On a battery crate, M8 stainless rods pull a plastic frame down on the cells through rubber rings. We need a distance piece on each rod, so that the nut can be drawn tight without crushing the rubber. Datum is the top of the crate's aluminium hook bar, where the piece stands; the rod comes up through an 8.5 mm hole there. The frame's top lies 63.3 mm above datum and has a 13 mm hole round the rod. On it lies the rubber ring, 10 mm thick, with a 12.5 mm bore. A 24 mm washer under the nut must squeeze that ring by 2 mm. The nut is tightened to 5 N m and pulls about 3 kN. Sea water. Each vehicle has eight, so eight a year.

Length is what this piece is for. The washer must stop at 63.3 + 10 − 2 = 71.3 mm above the hook bar, so that is where I saw the tube. The nut's pull then runs down the sleeve into the bar, and the rubber alone sets the force on the cells.

The 12 mm outside passes the frame's hole and the ring with a little play, so the frame can settle. A 1.5 mm wall leaves a 9 mm bore, which slides over the M8 rod. That gives 49.5 mm² of section: 3,000 / 49.5 = 61 MPa, which both the sleeve and the aluminium under it can bear.

It is stainless 316, like the rod. Plain stock tube has the right section already, so two square saw cuts finish it.

The part in build123d (millimetres):

```python
"""Latch sleeve."""

from build123d import *

T8 = 7.94
T25 = 25.4
BRACE = 40
BEARER_Z = 565  # cross bearers of the side bays
ANGLE_WALL = 4
DECK_Z = BEARER_Z + BRACE / 2 + ANGLE_WALL
SLEEVE_D, SLEEVE_WALL = 12, 1.5  # outside diameter and wall of the stock tube
PAD_T = 10
CELL_H = 261
LATCH_Z = 792
LATCH_R = 12
HOOK = (640, 16)
CUSHION_SQUEEZE = 2
HOOK_TOP = LATCH_R + HOOK[1]  # above the bottom of a latch bolt
SLEEVE_FOOT = LATCH_Z + HOOK_TOP - DECK_Z  # above the crate's underside
LATCH_SLEEVE_L = round(T8 + CELL_H + T25 + PAD_T - CUSHION_SQUEEZE - SLEEVE_FOOT, 1)
d = SLEEVE_D
wall = SLEEVE_WALL
length = LATCH_SLEEVE_L

with BuildPart() as piece:
    with BuildSketch():
        Circle(d / 2)
        Circle(d / 2 - wall, mode=Mode.SUBTRACT)
    extrude(amount=length)

result = piece.part
```
